A robot gripper's links and gears turn on six 5 mm pins that stand fast in a rear plate. This part supports their free ends and closes the frame. With x across and y from the tool flange, the pins are at (±35, 59), (±20, 74) and (±12, 52.1), and load this part with up to about 500 N at a single pin. Its inner face lies 13 mm from the middle plane; the pins end 17.5 mm from it. A palm block behind has M3 threads at (±8, 72). Two M4 screws arrive from the rear at (±6, 12) and must find their thread here. A cover takes M2.5 screws at (±33, 23), (±41, 42) and (±41, 77). The part starts at y = 6 on the wrist adapter and must stay below y = 100 and within x = ±47. 1,000 a year.

All features lie in one flat outline, so the outline and the windows are laser-cut from 4 mm 6061 plate. All other holes are then drilled, and reamed, countersunk or tapped, in one set-up. It is anodised black, with the pin holes plugged. A pin load of 500 N on 5 × 4 mm is 25 MPa, so 4 mm is ample. It also gives the cover's M2.5 screws more than 1.5 diameters of thread.

The pins are already fast at the rear, so here they only need support. Reamed to 5.03 mm, the six holes slip over them together and still hold them upright. Dowel pins measure up to 5.012 mm, so the play is only about 0.02 mm. A laser places holes to about 0.1 mm and a reamer follows the hole it finds, so these six are not laser-cut. A black coat of 10 to 20 µm would narrow them by about as much, hence the plugs.

Two 5.4 mm holes take M4 clinch nuts, so the long screws can be driven from the rear with the gripper closed. The palm screws are countersunk. The outline widens from 60 mm at the adapter to 90 mm at the pivots and tapers again toward the fingers. It also has two 10 mm windows.

The part in OpenSCAD (millimetres):

```openscad
// Front plate. Slips over the pivot pins.
//
// z = 0 is its inner face, 13 mm from the gripper's middle plane; z runs outward.

$fn = 96;
eps = 0.01;

CLEAR = [[2.5, 2.9], [3, 3.4], [4, 4.5], [5, 5.5], [6, 6.6]];
SUNK_HEAD = 2.24; // ISO 10642, times the thread
OUTER_PIVOT = [35, 59];
INNER_PIVOT = [20, 74];
PIVOT_D = 5;
PIVOT_PLAY = 0.03;
GEAR_MODULE = 1;
GEAR_TEETH = 24;
PINION_TEETH = 17;
GEAR_SPAN = GEAR_MODULE * GEAR_TEETH;
IDLER = [GEAR_SPAN / 2, OUTER_PIVOT[1] - sqrt(pow(GEAR_SPAN, 2) - pow(OUTER_PIVOT[0] - GEAR_SPAN / 2, 2))];
PINION = [-IDLER[0], IDLER[1] - GEAR_MODULE * (GEAR_TEETH + PINION_TEETH) / 2];
MOTOR_LEAD = [22, -7];
FRAME_T = 4;
ADAPTER_T = 6;
TONGUE_SCREWS = [[-6, 12], [6, 12]];
CLINCH_HOLE = 5.4;
FRAME_OUTLINE = [[30, ADAPTER_T], [37.5, 21], [44.5, 40], [45, 81], [10, 99]];
PALM_Y = 72;
PALM_SCREWS = [[-8, 0], [8, 0]];
FRAME_WINDOWS = [[24, 38], PINION + MOTOR_LEAD];
FRAME_WINDOW_D = 10;
COVER_SCREWS = [for (side = [1, -1], p = [[33, 23], [41, 42], [41, 77]]) [side * p[0], p[1]]];

function both_sides(points) =
    concat(points, [for (i = [len(points) - 1 : -1 : 0]) [-points[i][0], points[i][1]]]);

FRAME_PINS = both_sides([OUTER_PIVOT, INNER_PIVOT, IDLER]);
FRAME_PALM_HOLES = [for (p = PALM_SCREWS) p + [0, PALM_Y]];

// Holes through a plate that stands on z = 0.
module drill(places, d, depth) {
    for (p = places)
        translate([p[0], p[1], -eps])
            cylinder(d = d, h = depth + 2 * eps);
}

// Clearance holes for ISO 10642 screws, the top of each head at z = depth.
module countersink(places, d, depth) {
    head = SUNK_HEAD * d / 2;
    hole = lookup(d, CLEAR) / 2;
    for (p = places)
        translate([p[0], p[1], depth])
            rotate_extrude()
                polygon([
                    [0, -depth - eps], [hole, -depth - eps], [hole, hole - head],
                    [head + 0.5, 0.5], [head + 0.5, 3], [0, 3]
                ]);
}

module side_plate_blank() {
    difference() {
        offset(r = 3) offset(delta = -3)
            polygon(both_sides(FRAME_OUTLINE));
        for (p = FRAME_WINDOWS)
            translate(p) circle(d = FRAME_WINDOW_D);
    }
}

difference() {
    linear_extrude(height = FRAME_T) side_plate_blank();
    drill(FRAME_PINS, PIVOT_D + PIVOT_PLAY, FRAME_T);
    drill(TONGUE_SCREWS, CLINCH_HOLE, FRAME_T);
    drill(COVER_SCREWS, 2.5, FRAME_T);
    countersink(FRAME_PALM_HOLES, 3, FRAME_T);
}
```
